This part closes the front of an air gripper's jaw channel and is the surface on which two hardened steel jaws slide. Positions are from the centre of the body's 40 mm square front face, y across (to the left, seen from the front) and z up.

- The channel is 18 mm high (z), runs the full width in y, and is open toward this part.
- Four M4 cap screws on a 28.5 mm square, heads 7 mm across and 4 mm high; nothing may stand proud of the front.
- Two 2.5 mm dowels at (9, 12.5) and (−9, −12.5) stand 2 mm out of the face.
- Each jaw can press with 280 N near the edge where it leaves the channel.
- Room: the 40 mm square, 15 mm forward.
- Greased sliding, light dust; taken off for regreasing.
- Quantity: 1,500 a year.

Jaws slide on one face and lever against its edges, so the plate must be hard and stiff. I mill it from 42CrMo4 bar, harden it to 48 HRC, grind the running face and phosphate it.

A plain thick plate would put the screw heads in front of everything. I leave a 2 mm flange at the corners and a cross 6.3 mm high with arms 14 mm wide. The heads sit in the corners, their tops 0.3 mm below the cross. For the same width, the arms are (6.3 / 2)³ = 31 times as stiff as the flange, and one of them runs along the jaws to both loaded edges.

The cross's root has a 0.5 mm radius, because a sharp one would crack in the quench. The dowel holes are 2.6 mm and chamfered on the running side, so the cover drops on by hand after each regreasing. The screw holes are 4.5 mm. At 39.5 mm square, the plate stays inside the body's outline.

CAD program (CadQuery, mm):

```python
"""Cover. Hardened plate over the jaws, stiffened by a cross; its ground face is z = 0.

X is the brief's y, Y points down and Z forward, away from the body.
"""

import cadquery as cq

M4_CLEAR = 4.5
LEAD = 0.3  # lead-in chamfer
COVER_W, COVER_FLANGE, COVER_H = 39.5, 2, 6.3
COVER_ARM, COVER_POCKET_R, COVER_CORNER, COVER_EDGE = 14, 7, 0.4, 0.2
COVER_PITCH = 28.5
COVER_ROOT_R = 0.5  # a sharp root would crack in the quench
DOWELS = [(side * 9, side * 12.5) for side in (1, -1)]  # the brief's y, z
DOWEL_CLEAR = 2.6

pockets = (
    cq.Workplane("XY")
    .workplane(offset=COVER_FLANGE)
    .rarray(COVER_W + COVER_ARM, COVER_W + COVER_ARM, 2, 2)
    .rect(COVER_W, COVER_W)
    .extrude(COVER_H)
    .edges("|Z")
    .fillet(COVER_POCKET_R)
)

# the roots of the cross, without the outer rim of the flange
inside = COVER_W / 2 - 2 * COVER_CORNER
roots = cq.selectors.BoxSelector(
    (-inside, -inside, COVER_FLANGE - 0.1), (inside, inside, COVER_FLANGE + 0.1)
)

cover = (
    cq.Workplane("XY")
    .rect(COVER_W, COVER_W)
    .extrude(COVER_H)
    .edges("|Z")
    .fillet(COVER_CORNER)
    .faces("<Z")
    .edges()
    .chamfer(COVER_EDGE)
    .cut(pockets)
    .edges(roots)
    .fillet(COVER_ROOT_R)
    .faces("<Z")
    .workplane(origin=(0, 0, 0))
    .rarray(COVER_PITCH, COVER_PITCH, 2, 2)
    .hole(M4_CLEAR)
    .pushPoints(DOWELS)
    .cskHole(DOWEL_CLEAR, DOWEL_CLEAR + 2 * LEAD, 90)
)

result = cover
```
